You are designing the top panel of an inflatable float under a small aircraft. Zero is the float's underside at the craft's centre; y runs aft.

- The neighbouring panels join it along x = ±160 mm. At the pointed ends, y = −1,315 and 940, it meets the bottom panel 260 mm up.
- Three foam pads, 280 × 80 mm, rest on it 405 mm up, at y = −570, −339.5 and 339.5. They lift the craft: 850 N each.
- The seat hangs into the float. Its lower edge falls from 420 mm up at y = −300 to 303 at y = 130, then climbs steeply. Keep 10 mm clear.
- Eight cloth walls cross the float and are taped to the panel's inside, at y = −740, −480, −225, −55, 120, 340, 520 and 690.
- Seven air valves need 24 mm holes, at (x, y) = (0, −778), (0, −660), (0, −430), (0, 272), (0, 430), (105, 655) and (45, 725).

Pressure is up to 0.2 bar. Sun, mud and stubble are normal. 100 a year; it must fold for fitting.

It must fold, hold air and shrug off stubble, so I use airtight coated fabric, 1 mm thick. Even if the skin curved at only 350 mm radius, 0.2 bar would pull it with 0.02 × 350 = 7 N per mm of width, where boat cloth bears about 50.

The panel is one narrow strip from bow to stern, 320 mm at its widest. Cloth doesn't like to curve two ways, and a narrow strip has to stretch less than a wide one. It is laid over a form and trimmed at the seams, which at 100 a year needs no press or mould.

The top is level at 405 mm under the pads, so they bear on their whole base. Between them a saddle drops to 265 mm and follows the seat's edge with more than 10 mm to spare. The walls at y = −225, −55 and 120 hold it down; without them the pressure would push it up into the seat. Its lower corners are rounded to 40 mm, as a sharp fold would chafe. The seven valve holes are cut last, while the panel is on its form.

CAD program (CadQuery, mm):

```python
"""Float top."""

import math
import cadquery as cq

SKIN_T = 1
WIDEST_Z = 260
FLOAT_OUTLINE = [(0, -1315), (135, -1215), (270, -960), (362, -680), (345, -450), (258, -300), (296, -150), (306, 0), (296, 150), (258, 300), (330, 430), (335, 580), (276, 765), (142, 905), (0, 940)]
TOP_LINES = [(WIDEST_Z, 1, 1, 1, 0), (310, 0.97, 1, 0.96, -8), (360, 0.88, 0.985, 0.9, -25), (392, 0.74, 0.96, 0.86, -50), (405, 0.58, 0.92, 0.82, -75)]
SADDLE = [(-296, 425), (-276, 368), (85, 265), (165, 265), (250, 425)]
SEAM_X = 160
VALVES = [(0, -778), (0, -660), (0, -430), (0, 272), (0, 430), (105, 655), (45, 725)]
VALVE_HOLE = 24


def sin(angle):
    return math.sin(math.radians(angle))


def cos(angle):
    return math.cos(math.radians(angle))


FLOAT_TOP = TOP_LINES[-1][0]


def waterline(z, wide, bow, stern, slope, inset):
    """The float's outline at one height, inset square to the skin."""
    half = [cq.Vector(x * wide, y * (bow if y < 0 else stern), 0) for x, y in FLOAT_OUTLINE]
    points = half + [cq.Vector(-p.x, p.y, 0) for p in half[-2:0:-1]]
    inward = [cq.Vector(0, 0, 1).cross(points[(i + 1) % len(points)] - points[i - 1]).normalized() for i in range(len(points))]
    lift = cq.Vector(0, 0, z + inset * sin(slope))
    outline = [p + n * (inset * cos(slope)) + lift for p, n in zip(points, inward)]
    return cq.Wire.assembleEdges([cq.Edge.makeSpline(outline, periodic=True, parameters=list(range(len(points) + 1)))])


def saddle(grow):
    room = cq.Workplane("YZ").polyline(SADDLE).close()
    if grow:
        room = room.offset2D(grow, "intersection")
    return (
        room.extrude(500, both=True)
        .edges("|X")
        .filter(lambda e: e.Center().z < FLOAT_TOP)
        .fillet(40 + grow)
    )


def float_top_body(inset):
    body = cq.Solid.makeLoft([waterline(*line, inset) for line in TOP_LINES])
    return cq.Workplane(obj=body).cut(saddle(inset))


# A narrow panel of the skin, from bow to stern
panel = (
    float_top_body(0)
    .cut(float_top_body(SKIN_T))
    .intersect(cq.Workplane("XY").box(2 * SEAM_X, 3000, 1000))
)

valve_holes = (
    cq.Workplane("XY", origin=(0, 0, FLOAT_TOP))
    .pushPoints(VALVES)
    .circle(VALVE_HOLE / 2)
    .extrude(-5)
)

result = panel.cut(valve_holes)
```
